The elbow motor of a robot lies open below the top of the forearm, and this cover keeps hands and a sliding hose off most of it, and carries the holder that clamps the hose. A pad gives it two M8 threads 60 mm apart across the arm; from the inner one, the motor reaches from 35 to 190 mm backward and from 126 mm inward to 164 mm outward, and the hose's axis passes 183 mm outward, 2 mm forward and 59 mm down, rising backward at 20 degrees, in a holder whose upright foot, 60 mm inward of that axis, has two M6 threads 40 mm apart across the hose. Someone may lean on its rear edge with 150 N, and the hose pulls with 70 N; 150 a year, indoors.

One sheet can do both jobs: 5 mm S235, laser-cut and bent twice. The flat part lies on the pad and runs back over the motor. A flap at the side, bent down 90 degrees, meets the holder's foot, with its two holes turned to suit the hose's slope.

The cover is a cantilever. It is narrowest just behind the flap, at 104 mm. A hand on the rear edge, 290 mm behind that, bends it with 150 x 0.29 = 44 N m, or about 100 MPa of the 235 available. The rear is turned down by 42 degrees, and that bend stiffens the free edge.

A notch 20 mm wide beside the side flap lets its bend run out at a free end. The outline also runs square into the rear bend.

The blank's edges are brushed on both sides, since hands touch them, and the plate is painted black. Whether the long overhang hums as the arm moves is to be tested.

The model, in CadQuery:

```python
"""Guard plate. x runs forward from the elbow's axis, y outward from the forearm's, and z up from the pad; the inner M8 thread is at (112, 12, 0)."""

from math import cos, radians, sin
import cadquery as cq

BRACKET_T = 5
EDGE_BREAK = 0.3
BEND_RADIUS = 1.5 * BRACKET_T


def polar(radius, angle, centre=(0, 0)):
    return centre[0] + radius * cos(radians(angle)), centre[1] + radius * sin(radians(angle))


HOLDER_SCREWS = (-20, 20)
GUARD_TAPS = [(112, y) for y in (12, 72)]
GUARD_BEND, GUARD_SIDE, GUARD_RUN = -128, 122.5, 10  # its edges run square into the bend
# corners (x, y, radius), holes (x, y, d)
GUARD_CORNERS = [(134, -8, 12), (134, 84, 6), (152, 104, 6), (152, GUARD_SIDE), (78, GUARD_SIDE), (78, 96, 4), (58, 96, 4), (58, 122, 4),
                 (GUARD_BEND + GUARD_RUN, 110, 100), (GUARD_BEND, 110), (GUARD_BEND, -78), (GUARD_BEND + GUARD_RUN, -78, 100), (50, -64, 4), (52, -8, 8)]
GUARD_HOLES = [(x, y, 9) for x, y in GUARD_TAPS]
HOLDER_HOLES = [(*polar(v, -70, (36, 51.5)), 6.6) for v in HOLDER_SCREWS]


def outline(corners):
    """A sketch through corners (x, y) or (x, y, radius)."""
    points = [c[:2] for c in corners]
    sketch = cq.Sketch().polygon(points + points[:1])
    for x, y, radius in (c for c in corners if len(c) > 2):
        sketch = sketch.vertices(cq.selectors.NearestToPointSelector((x, y, 0))).fillet(radius).reset()
    return sketch


def blank(corners, holes=()):
    sketch = outline(corners)
    for x, y, d in holes:
        sketch = sketch.push([(x, y)]).circle(d / 2, mode="s").reset()
    return cq.Workplane("XY").placeSketch(sketch).extrude(BRACKET_T)


def flap(a, b, angle, length, holes=()):
    """A bend and its leg, bent down from the edge a-b; holes (along, outward, d)."""
    a, b = cq.Vector(*a), cq.Vector(*b)
    width = (a - b).Length
    bend = (
        cq.Workplane("XZ")
        .rect(width, BRACKET_T, centered=False)
        .revolve(angle, (0, -BEND_RADIUS), (-1, -BEND_RADIUS))
    )
    leg = blank([(0, 0), (width, 0), (width, length, 8), (0, length, 8)], holes)
    leg = leg.rotate((0, 0, -BEND_RADIUS), (-1, 0, -BEND_RADIUS), angle)
    return bend.union(leg).val().moved(cq.Location(cq.Plane(b, a - b, cq.Vector(0, 0, 1))))


def brush_edges(piece):
    """Breaks both sides of every cut through the sheet."""
    through = lambda edge: abs(edge.Length() - BRACKET_T) < 0.001
    cuts = piece.faces().filter(lambda face: any(map(through, face.Edges())))
    return cuts.edges().filter(lambda edge: not through(edge)).chamfer(EDGE_BREAK)


guard = (
    blank(GUARD_CORNERS, GUARD_HOLES)
    .union(flap((GUARD_BEND, 110), (GUARD_BEND, -78), 42, 105))
    .union(flap((152, GUARD_SIDE), (78, GUARD_SIDE), 90, 90, HOLDER_HOLES))
)

result = brush_edges(guard)
```
